Users refill the tanks of a window robot through a slot in its side, often with wet hands. This part closes the slot.

- The hole is 34 x 6.6 mm with round ends, and its straight neck is 3 mm deep.
- The face round the hole is flat and at least 50 mm long and 13 mm wide, with the hole near the middle of its width.
- The tank holds 35 ml and is otherwise closed. Air must enter as the water is sprayed out, or the spray would stop.
- The robot works with this face upright, and the water stands against the closure.
- It must come out by finger pull, without a tool, and go back thousands of times.
- Water and glass cleaner are always present.

Each robot takes two, so 100,000 are needed a year.

Silicone seals by its own squeeze and withstands glass cleaner, so the plug is one rubber moulding with no separate seal.

The stopper is 0.2 mm larger than the hole on each side and 3.8 mm long, so it seals along the whole neck. It is hollow, with a wall of 1.6 mm, which lets it give as it is pushed in. A 0.5 mm chamfer leads it into the hole.

A cap 42 x 11.6 mm and 1 mm thick rests on the face and stops the plug from going too deep. A pull tab 5.5 mm wide reaches 7.5 mm beyond the cap's end. Flat on the face, it would leave no gap for a wet finger to get under. Its underside therefore slopes up beyond the cap, and its tip stands 2 mm clear of the face. The top is level, so the tab is 1.5 mm thick at the tip and 3.5 mm at the cap, where the pull bends it most.

A 0.5 mm hole through the cap lets air in as the tank empties. The mould parts under the cap and the tab, which keeps flash off the sealing surface.

The part in FreeCAD (millimetres):

```python
"""Fill plug. The hole's middle is at x = 50.7, y = 0, its length runs along y, and the face is at z = 47.4; the stopper points down."""

import math
import FreeCAD as App
import Part
from FreeCAD import Vector

FACE_Z = 47.4
PLUG_X, PLUG_L, PLUG_W, PLUG_T, TAB_W, TAB_END = 50.7, 42, 11.6, 1, 5.5, 28.5
TAB_L, TAB_T, TAB_LIFT = 13, 1.5, 2  # thickness and gap under it are those at the tip
FILLER_L, FILLER_W, FILLER_Z = 34, 6.6, 44.4
BREATHER_D = 0.5


def oval(half, r, z=0, x=0):
    a, b = Vector(x + r, -half, z), Vector(x + r, half, z)
    c, d = Vector(x - r, half, z), Vector(x - r, -half, z)
    return Part.Wire([
        Part.LineSegment(a, b).toShape(),
        Part.Arc(b, Vector(x, half + r, z), c).toShape(),
        Part.LineSegment(c, d).toShape(),
        Part.Arc(d, Vector(x, -half - r, z), a).toShape(),
    ])


def filler(grow=0.0, z=0):
    return oval((FILLER_L - FILLER_W) / 2, FILLER_W / 2 + grow, z, PLUG_X)


def edges_at(shape, z):
    """The edges whose middle is at height z."""
    return [e for e in shape.Edges if abs(e.CenterOfMass.z - z) < 1e-4]


plug = Part.Face(oval((PLUG_L - PLUG_W) / 2, PLUG_W / 2, FACE_Z, PLUG_X)).extrude(Vector(0, 0, PLUG_T))
plug = plug.makeFillet(0.4, edges_at(plug, FACE_Z + PLUG_T))

# the pull tab stands proud of the cap
tab_h = TAB_LIFT + TAB_T
tab = Part.makeBox(TAB_W, TAB_L, tab_h, Vector(PLUG_X - TAB_W / 2, TAB_END - TAB_L, FACE_Z))
tab = tab.makeFillet(TAB_W / 2 - 0.2, edges_at(tab, FACE_Z + tab_h / 2))  # upright corners
tab = tab.makeFillet(0.3, edges_at(tab, FACE_Z + tab_h))
plug = plug.fuse(tab).removeSplitter()

# the tab's underside slopes up beyond the cap, to let a finger in; the cut runs on past the tip
reach = TAB_END - PLUG_L / 2
slope = Part.makePolygon([
    Vector(PLUG_X - TAB_W, PLUG_L / 2, FACE_Z),
    Vector(PLUG_X - TAB_W, PLUG_L / 2 + 2 * reach, FACE_Z),
    Vector(PLUG_X - TAB_W, PLUG_L / 2 + 2 * reach, FACE_Z + 2 * TAB_LIFT),
    Vector(PLUG_X - TAB_W, PLUG_L / 2, FACE_Z),
])
plug = plug.cut(Part.Face(slope).extrude(Vector(2 * TAB_W, 0, 0)))

stopper_z = FILLER_Z - 0.8
depth = FACE_Z - stopper_z
stopper = Part.Face(filler(0.2, stopper_z)).extrude(Vector(0, 0, depth))  # squeezed 0.2 a side
stopper = stopper.makeChamfer(0.5, edges_at(stopper, stopper_z))
plug = plug.fuse(stopper).removeSplitter()

# the hollow narrows upward by 2 degrees a side
hollow = Part.makeLoft([filler(-1.4, stopper_z), filler(-1.4 - depth * math.tan(math.radians(2)), FACE_Z)], True, True)
plug = plug.cut(hollow)

# lets air in as the water is sprayed
plug = plug.cut(Part.makeCylinder(BREATHER_D / 2, PLUG_T, Vector(PLUG_X, 0, FACE_Z)))

result = plug.removeSplitter()
Part.show(result)
```
